Each driven wheel of a small indoor robot turns on its own short axle, driven by a belt pulley at the inner end. All distances are along the axle from the robot's middle.

- Pulley: 141 to 162, bore 20, keyway for a 6 x 6 x 16 key.
- Two 6004 bearings (bore 20): 167 to 179 and 186 to 198, with a loose spacer between and another outside them.
- Wheel hub: bore 20 from 205 to 253, keyway for a 6 x 6 x 36 key.

A cap with an M5 screw closes each end and must clamp pulley and hub tight in the stack. The wheel's load of 165 N acts at 225. Drive torque peaks at 8.4 N m at up to 100 rpm. The bearings must be replaceable without force on the pulley or hub seats. Make 20 a year.

The bores set the axle at 20 mm, and strength follows easily. The wheel bends it with 165 N x 33 mm = 5.4 N m at the outer bearing, which is 7 MPa. I turn it from stainless 303, which cuts cleanly and won't rust under the hub.

A 25 mm collar from 162 to 167 separates pulley and bearing, and both stacks are clamped against it. Only the bearing seats are a full 20 mm; pulley and hub seats are 0.03 mm smaller, so the bearings slide over the hub seat freely.

The axle runs from 141.5 to 252.5, half a millimetre short at each end, so the caps press on pulley and hub and not on the shaft. Both ends are tapped M5, 15 mm deep.

The keyways are milled 3.5 mm deep. At peak torque a key takes 840 N; on the short one's 10 mm of straight flank that is 34 MPa.

CAD program (OpenSCAD, mm):

```openscad
// Axle. z is the distance from the robot's middle.

$fn = 96;
eps = 0.01;

pitch = 0.8;  // M5
thread_d = 5;
thread_depth = 15;
wheel_w = 50;
track = 450;
wheel_y = (track - wheel_w) / 2;
web_z = 11;
pulley_y = 141;
pulley_w = 21;
axle_d = 20;
bearing_w = 12;
bearing_y = 167;
bearing_gap = 7;
outer_bearing_y = bearing_y + bearing_w + bearing_gap;
slip = 0.03;
collar_d = 25;
hub_flange_t = 10;
hub_l = 52;
hub_y = wheel_y + web_z - hub_flange_t;
key_w = 6;
key_depth = 3.5;
pulley_key = [pulley_y + pulley_w / 2, 16];  // place along z, length
hub_key = [hub_y + 28, 36];
inner = pulley_y + 0.5;
outer = hub_y + hub_l - 0.5;

seat = axle_d / 2;
fit = (axle_d - slip) / 2;
collar = pulley_y + pulley_w;
seat_end = outer_bearing_y + bearing_w;

// A blind tapped hole, from z = 0 down.
module tapped(d, depth) {
    core = (d - pitch) / 2;
    drilled_depth = depth + 3 * pitch;
    rotate_extrude()
        polygon([
            [0, eps], [d / 2, eps], [d / 2, -depth], [core, -depth],
            [core, -drilled_depth], [0, -drilled_depth - core / tan(59)]
        ]);
}

// A round-ended keyway in the +x side, its length along z.
module keyway(z, length) {
    translate([seat - key_depth, 0, z])
        rotate([90, 0, 90])
            linear_extrude(key_w)
                hull()
                    for (side = [-1, 1])
                        translate([0, side * (length - key_w) / 2])
                            circle(d = key_w);
}

module axle() {
    difference() {
        rotate_extrude()
            polygon([
                [0, inner], [fit - 1, inner], [fit, inner + 1], [fit, collar],
                [collar_d / 2, collar], [collar_d / 2, bearing_y], [seat, bearing_y],
                [seat, seat_end], [fit, seat_end + 1], [fit, outer - 1],
                [fit - 1, outer], [0, outer]
            ]);

        for (key = [pulley_key, hub_key])
            keyway(key[0], key[1]);

        translate([0, 0, inner])
            rotate([180, 0, 0])
                tapped(thread_d, thread_depth);
        translate([0, 0, outer])
            tapped(thread_d, thread_depth);
    }
}

axle();
```
